- The lifting deck of a warehouse robot is guided by four upright posts; this part guides one of them and takes its side load.
- Post: hardened and ground, 24.98 mm across, sliding 60 mm and at most 62.
- Datum: a milled seat, 63 across, in a steel shelf. Through it runs a 35 bore, with three M5 threads on a 50 circle around it.
- A washer 34 across under the post lies 112 below the seat when the deck is down. It must meet this part after 62 of rise, as the lift's upper end stop.
- On one post a switch collar comes down to 22 above the seat.
- Side load: 0.3 kN at the post's top, 198 above the seat when raised. The top may move no more than 1 mm aside, or the lifting screws are loaded.
- 800 a year, dry indoor use.

A hardened post wants a softer partner, so this is phosphor bronze, turned from bar in one piece with its flange.

The end stop fixes the lower end: 112 - 62 = 50 below the seat. Above it I go up 16, which stays 6 under the collar and makes the guide 66 long. Length matters here because the post reaches 182 beyond the bush. With a bore of 25.08, the 0.10 of play lets the raised top tilt about 0.33 aside, and the post bends about 0.2 more, so it stays within the 1 mm.

Pressure peaks at the ends. 0.3 kN acting 215 from the bush's middle gives about 4 MPa, which is light for bronze.

The body is 34.95 below the flange, to slip into the 35 bore. The flange is 62 across and 6 thick, with three 5.5 holes. Lead-ins of 0.5 at both ends help the post in.

CAD program (OpenSCAD, mm):

```openscad
// Guide bush.

$fn = 96;

POST_D = 25;
GUIDE_D = 35;
GUIDE_BELOW = 50;
GUIDE_ABOVE = 16;
GUIDE_FLANGE_D = 62;
GUIDE_FLANGE_T = 6;
GUIDE_PCD = 50;
CLEAR = 5.5;
LEAD_IN = 0.5;
eps = 0.1;

GUIDE_BORE = POST_D + 0.08;

// Holes down through the flange.
module holes(diameter, count, d) {
    for (k = [0 : count - 1])
        rotate([0, 0, 360 * k / count])
            translate([diameter / 2, 0, -eps])
                cylinder(d = d, h = GUIDE_FLANGE_T + 2 * eps);
}

// A bush's half section: points are (radius, height), and the ends have lead-ins of 0.5.
module bush_section() {
    r0 = (GUIDE_D - 0.05) / 2;
    r1 = GUIDE_D / 2;
    r = GUIDE_BORE / 2;
    z0 = -GUIDE_BELOW;
    z1 = GUIDE_ABOVE;

    polygon([
        [r0 - LEAD_IN, z0],
        [r0, z0 + LEAD_IN],
        [r0, 0],
        [GUIDE_FLANGE_D / 2, 0],
        [GUIDE_FLANGE_D / 2, GUIDE_FLANGE_T],
        [r1, GUIDE_FLANGE_T],
        [r1, z1 - LEAD_IN],
        [r1 - LEAD_IN, z1],
        [r + LEAD_IN, z1],
        [r, z1 - LEAD_IN],
        [r, z0 + LEAD_IN],
        [r + LEAD_IN, z0]
    ]);
}

difference() {
    rotate_extrude() bush_section();
    holes(GUIDE_PCD, 3, CLEAR);
}
```
